The main shaft takes the pull of the switching links to the rotor, and works an interlock and an indicator at the front. Distances run forward from the housing's face.

- Coupling, 8.2 to 27.6 mm: a 17 mm hexagon socket with one flat 1 mm nearer the axis. The rotor's shaft fills it up to 17.5.
- Bushes, bore 20: 28 to 33.7 and 118.3 to 124. Shims 1 mm thick lie on the plates' inner faces, at 34 and 118.
- Two 5 mm steel levers, bore 22, with rear faces at 40 and 95, to be joined for good.
- A 5 mm crank at 155 with a 12 mm hole, 9 across its flats; then the indicator, whose socket of the same shape is 8 mm deep, held by a 2 mm cross pin at 163.5.

With the switch open, the crank points right, its flats and the cross pin are upright, and the socket's near flat lies 30° anticlockwise from the top. The shaft snaps 60° each way, 8,000 times. Blows may reach 330 N·m, an estimate to be tested. 2,000 a year.

Torque decides the rear end. Counting only the 15.9 mm circle inside the hexagon, 330 N·m gives 330,000 / 789 = 418 MPa of shear. That calls for quenched and tempered 42CrMo4, turned from bar.

The hexagon is 16.9 mm with one flat 1 mm deeper, so shaft and rotor go together one way only. The nose takes crank and indicator two ways, half a turn apart. Fitted the wrong way, the indicator's bar still lies along the right line, with only the small foot at its end misplaced; but the crank points left and cannot work the interlock, so with the switch open it is checked to point right before the indicator is pinned on. The hexagon is induction-hardened to 50 HRC against the blows. This comes after the levers are welded on, and 12 mm of shaft separates it from the nearest lever, so neither heat spoils the other. The steel is preheated for the welds, and they are tempered before the hexagon is hardened; otherwise a brittle zone beside them would take the blows.

Each lever slides onto a Ø21.92 seat and stops at a shoulder, one of Ø28 and one of Ø25, which sets its place before welding. The journals are Ø19.92. Shoulders at 35.2 and 116.8 mm run against the shims with 0.4 mm of end play.

The nose is Ø11.92 with flats 8.92 mm apart, which turn crank and indicator. Its cross hole is 1.98 mm and grips the pin.

CAD program (CadQuery, mm):

```python
"""Main shaft."""

import math

import cadquery as cq

RUN = 0.08
HEX_PLAY = 0.1  # a hexagon in its broached socket
PIN_GRIP = 0.02  # holes that hold a dowel pin are reamed so much under its size
OPEN_ANGLE = 30
DRIVE_HEX = 17
HEX_CORNERS = 19
MASTER_FLAT = 1  # one flat of the drive hexagon lies so much deeper, so that shaft and rotor couple one way only
COLLAR_D = 28
SHAFTS_MEET = 18
PLATE_T = 4
REAR_DEPTH = 30
MIDDLE_DEPTH = 118
INNER_DEPTH = REAR_DEPTH + PLATE_T
SHAFT_D = 20
BUSH_FLANGE = 2
END_PLAY, SHIM_T = 0.2, 1
LEVER_T = 5
MAIN_CHEEK_DEPTHS = (40, 95)
HUB_D = 25
NOSE_D = 12
NOSE_FLATS = 9
NOSE_L = 12
SLIDE_CRANK_DEPTH = 155
INDICATOR_DEPTH, NOSE_PIN, NOSE_PIN_Z = SLIDE_CRANK_DEPTH + LEVER_T, (2, 16), 3.5


def stepped(start, *steps):
    """A turned body along z from start; each step is (diameter, the z at which it ends)."""
    points, z = [(0, start)], start
    for diameter, end in steps:
        points += [(diameter / 2, z), (diameter / 2, end)]
        z = end
    return cq.Workplane("XZ").polyline([*points, (0, z)]).close().revolve(360, (0, 0), (0, 1))


def drive_hexagon(flats, length):
    """A hexagonal bar with its master flat toward +y."""
    flat = (
        cq.Workplane("XY")
        .box(flats, flats, length, centered=(True, False, False))
        .translate((0, flats / 2 - MASTER_FLAT, 0))
    )
    return cq.Workplane("XY").polygon(6, flats / math.cos(math.pi / 6)).extrude(length).cut(flat)


def drive_cut(start, end, angle=0):
    """What is milled off a shaft's end to leave a drive hexagon."""
    hexagon = drive_hexagon(DRIVE_HEX - HEX_PLAY, end - start).rotate((0, 0, 0), (0, 0, 1), angle)
    return cq.Workplane("XY").circle(DRIVE_HEX).extrude(end - start).cut(hexagon).translate((0, 0, start))


def flats_cut(width, start, length=20):
    """What is milled off a round head, from start upward, to leave two flats."""
    return (
        cq.Workplane("XY", origin=(0, 0, start))
        .pushPoints([(s * (width / 2 + 5), 0) for s in (-1, 1)])
        .rect(10, 2 * width)
        .extrude(length)
    )


MAIN_BODY_D = 22
MAIN_HEX_END = REAR_DEPTH - BUSH_FLANGE - END_PLAY


def main_shaft_blank():
    """Each lever is welded against a shoulder. With shims on the plates' inner faces, the plates' distance sets the end play, not their thickness."""
    collar, inset = MAIN_CHEEK_DEPTHS[0] + LEVER_T, SHIM_T + END_PLAY
    blank = stepped(
        SHAFTS_MEET, (HEX_CORNERS, MAIN_HEX_END), (SHAFT_D - RUN, INNER_DEPTH + inset), (MAIN_BODY_D - RUN, collar),
        (COLLAR_D, collar + LEVER_T), (HUB_D, MAIN_CHEEK_DEPTHS[1]), (MAIN_BODY_D - RUN, MIDDLE_DEPTH - inset), (SHAFT_D - RUN, 129),
        (16, 131), (18, 135), (16, 137), (18, SLIDE_CRANK_DEPTH), (NOSE_D - RUN, SLIDE_CRANK_DEPTH + NOSE_L),
    )
    return blank.faces("<Z or >Z").edges().chamfer(0.8)


pin_hole = (
    cq.Workplane("XZ", origin=(0, 0, INDICATOR_DEPTH + NOSE_PIN_Z))
    .circle((NOSE_PIN[0] - PIN_GRIP) / 2)
    .extrude(NOSE_D, both=True)
)

result = (
    main_shaft_blank()
    .cut(drive_cut(SHAFTS_MEET, MAIN_HEX_END, OPEN_ANGLE))
    .cut(flats_cut(NOSE_FLATS - RUN, SLIDE_CRANK_DEPTH))
    .cut(pin_hole)
)
```
